Each levelling-rod pivot on our palletizing robot needs its bearing boss closed on the side where the rod turns. Grease must stay in and cement dust out.

Datum is the boss's face, 108 to 111 across. It has a bore of 71.97 and six M6 threads on a 90 circle. Inside, the bearing's inner ring begins 7.75 below the face and turns with the pin. The pin is 45 across where it leaves the boss, and a standard 45 × 62 × 7 lip seal has to run on it, concentric with the bore.

The rod's eye swings past 12 mm outside the face, so nothing may stand out that far. There is no load but grease pressure. A robot has four of these, which makes 800 a year.

Only 12 mm lies between boss and rod, and a 7 mm seal must fit in it. I let the seal reach into the boss. The cover is 8 thick outside, which leaves 4 to the rod, and a spigot goes 5 into the bore, 2.75 short of the turning ring.

The spigot is 71.93, 0.04 under the bore. It is turned in the same chucking as the 62 seal seat, so the lip runs true to the pin. A 3 mm lip with a 51 hole backs the seal from outside.

Cap screw heads would strike the rod's eye, so the six M6 are countersunk.

At 800 a year, turning from C45 bar needs no tooling and gives both fits directly. The piece is blackened, which leaves both fits as turned.

The model, in CadQuery:

```python
"""Seal cover. z = 0 is the boss's face, and +z points into the boss."""

import cadquery as cq

PLAY = 0.04
CUP_FIT = 0.03
CLEARANCE = {3: 3.4, 4: 4.5, 5: 5.5, 6: 6.6, 8: 9, 10: 11, 12: 13.5, 16: 17.5}
SUNK_HEAD = {6: 13.44, 10: 22.4}

boss_r = 55
bearing = (35, 72, 18.25, 17, 15)  # bore, outside, width, inner ring's width, outer ring's width; 30207
seal = (45, 62, 7)
cover = 8
screw = 6
screw_r = 45
spigot = 5
bore = bearing[1] - CUP_FIT
edge = 0.6

flange_r = boss_r - 1
spigot_r = (bore - PLAY) / 2
lip_r = seal[0] / 2 + 3
seal_r = seal[1] / 2
seal_floor = 3 - cover

# (radius, z), with every outer corner chamfered
profile = [
    (lip_r + edge, -cover),
    (flange_r - edge, -cover),
    (flange_r, -cover + edge),
    (flange_r, -edge),
    (flange_r - edge, 0),
    (spigot_r, 0),
    (spigot_r, spigot - edge),
    (spigot_r - edge, spigot),
    (seal_r + edge, spigot),
    (seal_r, spigot - edge),
    (seal_r, seal_floor),
    (lip_r + edge, seal_floor),
    (lip_r, seal_floor - edge),
    (lip_r, -cover + edge),
]

DOWN = cq.Plane((0, 0, -cover), (1, 0, 0), (0, 0, -1))

result = (
    cq.Workplane("XZ")
    .polyline(profile)
    .close()
    .revolve(360, (0, 0), (0, 1))
    # screw holes
    .copyWorkplane(cq.Workplane(DOWN))
    .polarArray(screw_r, 0, 360, 6)
    .cskHole(CLEARANCE[screw], SUNK_HEAD[screw], 90)
)
```
